A toy quadcopter's propeller needs an adapter between its steel shaft and its hub. Take the top face of the upper shaft bush as zero.

- Shaft: a knurled pin of 1.8 mm ends at 5.2 mm. The rotor must rest on the bush when the craft stands, with 0.4 mm between them in the nominal position.
- Propeller: its foot sits at 7.9 mm. It has a square hole of 3.9 mm, corners rounded 0.6 mm, 3.5 mm deep, then a 0.9 mm web with a 1.6 mm hole for a 1.4 x 4 mm tapping screw. Buyers will undo that screw.
- A cover with a 6.5 mm hole must lift off over your part.

It transmits 7 N mm at up to 5,900 rpm and 0.6 N of lift. Quantity: 400,000 a year.

Two joints meet here, a permanent one below and one that the buyer opens above. Moulded nylon suits both: it is tough enough for a press fit, and for a screw that is driven more than once.

The lower bore is 1.74 mm, so the knurled pin bites with 0.06 mm of press. It is 4.8 mm deep. Pushed home on the shaft's end, it puts the foot at 0.4 mm without any gauge.

The body is about 6.2 mm across, which passes the 6.5 mm cover and leaves a shoulder for the propeller. On it stands a 3.8 mm square with rounded corners and a chamfered top, so the screw carries no torque. The square is 3.4 mm high, 0.1 mm less than its hole, so the screw clamps the hub on the shoulder.

The screw's 1.1 mm pilot hole ends 2.1 mm above the shaft's bore, and the screw enters it by 3 mm, point included.

CAD program (CadQuery, mm):

```python
"""Propeller stem, upright. The top face of the upper shaft bush, zero in the brief, lies at z = 15 here."""

import math
import cadquery as cq

RIB_DRAFT = 0.6
PLAY = 0.1
PRESS = 0.06
LEAD_IN = 0.3
SHORT_SCREW = 4
PILOT_D = 1.1
SHAFT_PIN_D = 1.8
SHAFT_PIN_LONG = 4.8
STEM_D, STEM_FOOT, STEM_TOP = 6.2, 15.4, 22.9
SQUARE, SQUARE_H = 3.8, 3.5
HUB_WEB = 0.9

top = STEM_TOP + SQUARE_H - PLAY
bore, deep = (SHAFT_PIN_D - PRESS) / 2, STEM_FOOT + SHAFT_PIN_LONG  # pressed home on the shaft's end, it stands 0.4 above the bush
foot_r = (STEM_D - 0.1) / 2
top_r = foot_r + (STEM_TOP - STEM_FOOT) * math.tan(math.radians(RIB_DRAFT))

# drives the propeller
square = (
    cq.Workplane("XY", origin=(0, 0, STEM_TOP))
    .placeSketch(cq.Sketch().rect(SQUARE, SQUARE).vertices().fillet(0.6))
    .extrude(top - STEM_TOP, taper=RIB_DRAFT)
    .faces(">Z")
    .edges()
    .chamfer(LEAD_IN)
)

stem = (
    cq.Workplane("XZ")
    .polyline([
        (bore + 0.13, STEM_FOOT),
        (foot_r, STEM_FOOT),
        (top_r, STEM_TOP),
        (0, STEM_TOP),
        (0, deep),
        (bore, deep),
        (bore, STEM_FOOT + LEAD_IN),
    ])
    .close()
    .revolve(360, (0, 0, 0), (0, 1, 0))
    .union(square)
)

pilot_end = STEM_TOP + SQUARE_H + HUB_WEB - SHORT_SCREW - 1
pilot = cq.Workplane("XY", origin=(0, 0, pilot_end)).circle(PILOT_D / 2).extrude(top - pilot_end)

result = stem.cut(pilot)
```
